- Swings a satellite's solar wing open through 160° once its tie is cut.
- It sits round a 2 mm hinge pin, in a gap 19 mm long between knuckles. The body's wall passes 2.3 mm from the pin's axis.
- One end is held in the fixed hinge base and the other in the wing's leaf, each within 6 mm of the coil.
- The wires across the hinge resist with up to 13 N mm at the open end, when cold. The spring must still exceed this there.
- The wing meets a hard stop, so surplus energy is unwelcome.
- A few dozen openings on the ground, months held shut, then one in orbit.
- Eight a year.

I want enough torque at the stop and little more when shut, which calls for a soft spring with many turns. About 23.5 turns of 0.7 mm wire on a 3.6 mm mean diameter give 193,000 × 0.7⁴/(64 × 3.6 × 23.5) = 8.6 N mm per radian.

With 120° of wind left at the stop it gives about 18 N mm there, and 42 when shut. Over the swing that is about 83 mJ.

The stress when shut is about 1,450 MPa, high but bearable for thin hard-drawn stainless wire that moves a few dozen times. With half the turns, and the same torque at the stop, the shut torque would rise to 66 N mm and the stress past 2,200 MPa, more than the wire has.

The coil is 4.3 mm across when free. Winding draws it in to 4.25 at the stop, where it clears the wall by 0.18 when it is centred. Its bore, 2.85 mm there, lets it shift 0.42 on the pin, so it can touch the wall and rub; one of the openings on the ground should be made cold, to see that the wing still reaches its stop. It is about 18 mm long, so it fits the gap, and its two legs are straight, 6 mm each. It is wound on a mandrel.

The program draws the spring free, with 8,450° of coil, or about 23.5 turns. Fitted, with the wing 141° open, it is wound on by 139° to 8,589°. Made to that shape it would have no torque left at the stop.

The part in build123d (millimetres):

```python
"""Hinge spring, drawn free, as it is made: the hinge winds it further. The pin's axis is z."""

import math
from build123d import *

def turned(point, degrees):
    """A point turned about the origin; what follows x and y is kept."""
    c, s = math.cos(math.radians(degrees)), math.sin(math.radians(degrees))
    return (point[0] * c - point[1] * s, point[0] * s + point[1] * c, *point[2:])


WING_STOP, SPRING_PRELOAD = 160, 120  # degrees that the wing opens, and degrees of wind left there
WIRE, COIL_R, COIL_PITCH, COIL_TURNS, LEG = 0.7, 1.8, 0.74, 24, 6
SPRING_WRAP = 360 * COIL_TURNS + 90 - WING_STOP - SPRING_PRELOAD  # free: 8450 degrees
UP = (Align.CENTER, Align.CENTER, Align.MIN)
wire_d = WIRE
radius = COIL_R
pitch = COIL_PITCH
wrap = SPRING_WRAP
legs = (LEG, LEG)

with BuildPart() as spring:
    with BuildLine() as wire:
        coil = Helix(pitch, pitch * wrap / 360, radius)
    with BuildSketch(Plane(coil @ 0, z_dir=coil % 0)):
        Circle(wire_d / 2)
    sweep(path=wire.line, is_frenet=True)
    for place, way, leg in zip((coil @ 0, coil @ 1), (Vector(0, -1, 0), Vector(turned((0, 1, 0), wrap))), legs):
        with Locations(Plane(place - way * 0.2, z_dir=way)):
            Cylinder(wire_d / 2 - 0.02, leg + 0.2, align=UP)

result = spring.part
```
